Top closure wanted for a suction nozzle, 100 a year. The nozzle hangs inside a machine's hood, under a round steel duct of 200 mm outside and 196 mm inside diameter that ends square.

Measure from the duct's axis. The nozzle's sheet walls come up from below. Its two side walls have their outer faces 295 mm to the left and right, and its front and rear walls 104 mm ahead and behind. The hood's inner face is 106 mm ahead of the axis, and moving tool motors pass 108 mm behind it.

The closure joins the duct to the walls for good and must be airtight. Suction reaches 2.5 kPa. Wood chips fly through, so nothing may stick out into the stream.

With 106 mm free in front and 108 mm behind, there is no room for flanges, so the lid is a flat sheet that is welded to duct and walls. It is laser-cut from 2 mm DC01, 590 × 208 mm, to the walls' outer faces. That leaves 2 mm to the hood and 4 mm to the motors. The corners have a 4 mm radius.

The hole is 196 mm, the duct's inside diameter, so chips meet no step. In front and behind, 6 mm of sheet remains beside the hole: 2 mm under the duct's wall and 4 mm outside it for the weld. In front the hood is only 6 mm from the duct and 2 mm from the nozzle's wall, too near for a torch, so lid, duct and walls must be welded together before they go into the hood.

Beside the duct the sheet spans 208 mm between front and rear wall. Suction bends a 1 mm strip with 0.0025 × 208²/8 = 13.5 N mm. Over 0.67 mm³ that is 20 MPa, and the sheet gives by about 0.4 mm.

CAD program (build123d, mm):

```python
"""Dust lid. The duct's axis is at x = 0, y = -267; the front is toward -y, and z runs up from the floor."""

from functools import cache
from build123d import *

CUT = Mode.SUBTRACT


def mid(span):
    return (span[0] + span[1]) / 2


def size(span):
    return abs(span[1] - span[0])


def both(value):
    return -value, value


def point(axis, at, level):
    """The point at (u, v) across an axis: (y, z) for x, (x, z) for y, (x, y) for z."""
    return {"x": (level, *at), "y": (at[0], level, at[1]), "z": (*at, level)}[axis]


SKIN = 2
DUCT_AT = (0, -267)
DUCT_D = 200
DUCT_Z = (1300, 2500)
DUST_X = both(295)
DUST_Y = (-371, -163)
DUST_Z = (1052, DUCT_Z[0] - SKIN)


def across(axis, level):
    """The sketch plane across an axis, and the sign of its normal along that axis."""
    return {"x": (Plane.YZ.offset(level), 1), "y": (Plane.XZ.offset(-level), -1), "z": (Plane.XY.offset(level), 1)}[axis]


def pull(sketch, axis, span, mode=Mode.ADD):
    """Extrudes a sketch along an axis over a span."""
    plane, sign = across(axis, span[0])
    extrude(plane * sketch, amount=sign * (span[1] - span[0]), dir=plane.z_dir, mode=mode)


def outline(corners):
    """A sketch through corners (u, v), or (u, v, radius) where one is rounded."""
    with BuildSketch(mode=Mode.PRIVATE) as sketch:
        Polygon(*[corner[:2] for corner in corners], align=None)
        for u, v, radius in (corner for corner in corners if len(corner) == 3):
            fillet(sketch.vertices().sort_by_distance((u, v, 0))[0], radius)
    return sketch.sketch


def oblong(us, vs, radius=0):
    """The corners of a rectangle."""
    return [(u, v, radius) if radius else (u, v) for u, v in ((us[0], vs[0]), (us[1], vs[0]), (us[1], vs[1]), (us[0], vs[1]))]


def prism(axis, corners, span, mode=Mode.ADD):
    pull(outline(corners), axis, span, mode)


def rounds(axis, d, places, span, mode=Mode.ADD):
    """Cylinders along an axis, one at each place."""
    with Locations(*[point(axis, at, mid(span)) for at in places]):
        Cylinder(d / 2, size(span), rotation={"x": (0, 90, 0), "y": (90, 0, 0), "z": (0, 0, 0)}[axis], mode=mode)


def holes(axis, d, places, span):
    rounds(axis, d, places, span, CUT)


@cache
def make_dust_lid():
    with BuildPart() as lid:
        prism("z", oblong(DUST_X, DUST_Y, 4), (DUST_Z[1], DUCT_Z[0]))
        holes("z", DUCT_D - 2 * SKIN, [DUCT_AT], (DUST_Z[1], DUCT_Z[0]))
    return lid.part


result = make_dust_lid()
```
